The lift of a shelf-carrying robot pulls with 3.6 kN through this block, which joins a ball nut to levers on both sides. The nut has a 28 mm body, 40 mm long, and a 10 mm flange with clearance holes for M5 on a 38 mm circle. Two 12 mm steel pins, each with a 5.2 mm wide groove for retention, stick out sideways on one axis that crosses the screw's. On each pin, two 6 mm plates share the pull; they begin 46 and 53.5 mm from the screw's axis. At the top of the stroke the block itself stops the lift, against a flat face 31.8 mm from the pins' axis. One per robot, 1,000 a year, indoors.

What matters here is that three bores cross squarely, so the block is milled from 6061-T6. It is 88 mm wide, which leaves 2 mm to the first plates, and 44 mm high.

The pins sit 24 mm deep, two diameters. Each takes 1.8 kN at about 9 mm from the block, and the pressure at the bore's mouth is then 1,800/288 + 6 x 37,400/6,912 = 39 MPa, which the aluminium bears. Behind each pin 6 mm of wall remains to the nut's bore. An M5 set screw from above enters each pin's groove, 17 mm deep.

The nut's flange is held by four M5 threads, 12 mm deep. The nose ends 31.8 mm from the pins' axis, so the broad end face is the stop and no extra piece is needed.

CAD program (build123d, mm):

```python
"""Nut block. Its z runs along the screw, its x along the pins, and its y points up. Its nose, at the -z end, is the stop at the top of the stroke."""

import math
from build123d import *

STROKE = 60
SHAFT_X = (-75, 285)
SHAFT_Z = 180
ARM_L = 100
ARM_ANGLE = -10
CRANK_L = 100
CRANK_ANGLE = 20
BLOCK_HALF = 44
PIN_D = 12
PIN_SINK = 24
PIN_GROOVE = 17
PIN_NECK = 10
TRUNNION_X = 212
NUT_PCD = 38
ROLLER_Z = SHAFT_Z + ARM_L * math.sin(math.radians(ARM_ANGLE))
PIN_Z = SHAFT_Z - CRANK_L * math.cos(math.radians(CRANK_ANGLE))
CRANK_RAISED = math.radians(CRANK_ANGLE + ARM_ANGLE) - math.asin((ROLLER_Z + STROKE - SHAFT_Z) / ARM_L)
NUT_RAISED = math.hypot(SHAFT_X[1] + CRANK_L * math.sin(CRANK_RAISED) - TRUNNION_X, SHAFT_Z - CRANK_L * math.cos(CRANK_RAISED) - PIN_Z)
PITCH = {3: 0.5, 4: 0.7, 5: 0.8, 6: 1, 8: 1.25}
CUT = Mode.SUBTRACT


def polar(r, angle, centre=(0, 0)):
    return centre[0] + r * math.cos(math.radians(angle)), centre[1] + r * math.sin(math.radians(angle))


def square_circle(pcd):
    return [polar(pcd / 2, a) for a in (45, 135, 225, 315)]


def rect(w, h, r=0, at=(0, 0)):
    with BuildSketch() as sketch:
        with Locations(at):
            RectangleRounded(w, h, r) if r else Rectangle(w, h)
    return sketch.face()


def disc(d, at=(0, 0)):
    with BuildSketch() as sketch:
        with Locations(at):
            Circle(d / 2)
    return sketch.face()


def outline(*points):
    """A polygon; a third number rounds that corner."""
    with BuildSketch() as sketch:
        Polygon(*[p[:2] for p in points], align=None)
        for x, y, r in (p for p in points if len(p) == 3):
            fillet(sketch.vertices().sort_by_distance((x, y, 0))[0], r)
    return sketch.face()


def pad(sketch, start, end, mode=Mode.ADD, along="z"):
    """Extrudes a sketch into the piece. Its coordinates are (x, y) along z, (x, z) along y and (y, z) along x."""
    plane, way = {"z": (Plane.XY, Vector(0, 0, 1)), "y": (Plane.XZ, Vector(0, 1, 0)), "x": (Plane.YZ, Vector(1, 0, 0))}[along]
    return extrude(Pos(way * min(start, end)) * (plane * sketch), amount=abs(end - start), dir=way, mode=mode)


def drill(d, points, start, end, along="z"):
    for point in points:
        pad(disc(d, point), start, end, CUT, along)


def turned(*points, mode=Mode.ADD):
    """Revolves an outline of (radius, z) points about z."""
    return revolve(Plane.XZ * outline(*points), Axis.Z, mode=mode)


def tap(d, depth, mouths, out):
    """Blind tapped holes, drilled three pitches deeper than the thread."""
    core, bottom = round(d - PITCH[d] + 0.01, 1) / 2, -depth - 3 * PITCH[d]
    hole = turned((0, 0), (0, bottom - 0.6 * core), (core, bottom), (core, -depth), (d / 2, -depth), (d / 2, 0), mode=Mode.PRIVATE)
    add([Plane(mouth, z_dir=out) * hole for mouth in mouths], mode=CUT)


SET_SCREW_X = BLOCK_HALF - PIN_GROOVE
SET_SCREW_TOP = PIN_NECK / 2 + 8


def trunnion_holes():
    for s in (-1, 1):
        drill(PIN_D, [(0, 0)], s * BLOCK_HALF, s * (BLOCK_HALF - PIN_SINK), "x")
        drill(5, [(s * SET_SCREW_X, 0)], 0, SET_SCREW_TOP, "y")
        drill(6, [(s * SET_SCREW_X, 0)], SET_SCREW_TOP, BLOCK_HALF, "y")


nose = 15 - NUT_RAISED
with BuildPart() as block:
    pad(rect(2 * BLOCK_HALF, 44, 5), nose, 20)
    turned((0, nose), (14.02, nose), (14.02, 19.5), (14.5, 20), (0, 20), mode=CUT)
    tap(5, 12, [(x, y, 20) for x, y in square_circle(NUT_PCD)], (0, 0, 1))
    trunnion_holes()

result = block.part
```
